Inside each lifting column of a desk a post carries the nut of a lead screw. The screw climbs out of the nut to raise the desk. Design that post; 6,000 a year.

Datum: the plate it is welded to, z = 0.
- The nut's seat is at z = 567. Its cap has a 20.3 mm square socket, 18 deep, which slips over your upper end and must not turn.
- Two barbs in the cap, on opposite faces, are 4 wide and 3.6 long, and catch 12.3 below your upper end.
- The screw, with a 15 mm washer on its tip, runs down inside you to z = 80.
- A tube with a 50 × 65 bore slides around you.

Loads: 700 N down in use, 1,300 N if the drive stalls, with up to 2.6 N m of twist. When someone lifts the desk by its top, about 70 N of foot and column hangs from the barbs. Indoors, out of sight.

A square post stops the nut from turning by its shape alone, so I take 20 × 20 × 1.5 stock tube in S235, sawn to 567. It enters the 20.3 socket with 0.15 a side. Its 17 mm bore leaves the 15 mm washer 1 mm all round.

Buckling is the load case. Taken as fixed at the foot and free at the top, it fails at π² × 210,000 × 5,800 / (4 × 567²) = 9.3 kN, seven times the stall load; a leaning screw can halve that.

Two opposite slots, 8 × 4 and centred 14 below the upper end, take the barbs. Their upper edge is 0.3 above the catch, so the barbs snap in freely and hold only when the desk is picked up.

It is zinc plated after welding: nobody sees it, and the thin layer hardly changes the socket fit. The plate closes the lower end, and without an outlet there the post would trap air or plating solution in a pocket 551 deep, from the slots down. So a 6 mm drain hole goes through one wall, centred at z = 10, above the weld and well below the screw's lowest point. The 2 ml that stays below it runs out when the post is tipped onto that wall. The hole takes 9 of the section's 105 mm², but over so short a height that the buckling load drops by less than 1%.

The model, in CadQuery:

```python
"""Support tube."""

import cadquery as cq

HEIGHT = 1200
LOWEST = 720
TOP_T = 22
UNDER = HEIGHT - TOP_T
STROKE = HEIGHT - LOWEST
PLATE = 6
WALL = 1.5
FOOT_TOP = 36
WINDOW, WINDOW_DOWN = (8, 4), 14
STRUT = 20
BASE_Z = FOOT_TOP + 2  # the column's base plate sits 2 above the foot, which leaves room for its weld
STRUT_Z = BASE_Z + 2 * PLATE
NUT_L = 28
HOUSING_H = 46
HOUSING_Z = UNDER - HOUSING_H
THRUST_H = 7
NUT_Z = HOUSING_Z - STROKE - THRUST_H - NUT_L  # the bearing lands on the nut, so the bottom stop doesn't pull on the nut's barbs
STRUT_L = NUT_Z - STRUT_Z
RAIL_R = 3
DRAIN_D, DRAIN_UP = 6, 10  # lets air and plating solution out, just above the weld


def grown(size, by):
    return size[0] + by, size[1] + by


def tube(size, r, length):
    outer = cq.Workplane("XY").rect(*size).extrude(length).edges("|Z").fillet(r)
    inner = cq.Workplane("XY").rect(*grown(size, -2 * WALL)).extrude(length).edges("|Z").fillet(r - WALL)
    return outer.cut(inner)


size = (STRUT, STRUT)
r = RAIL_R
length = STRUT_L

window = (
    cq.Workplane("XZ")
    .center(0, length - WINDOW_DOWN)
    .slot2D(*WINDOW)
    .extrude(size[1], both=True)
)

# through one wall only
drain = cq.Workplane("XZ").center(0, DRAIN_UP).circle(DRAIN_D / 2).extrude(size[1])

result = tube(size, r, length).cut(window).cut(drain)
```
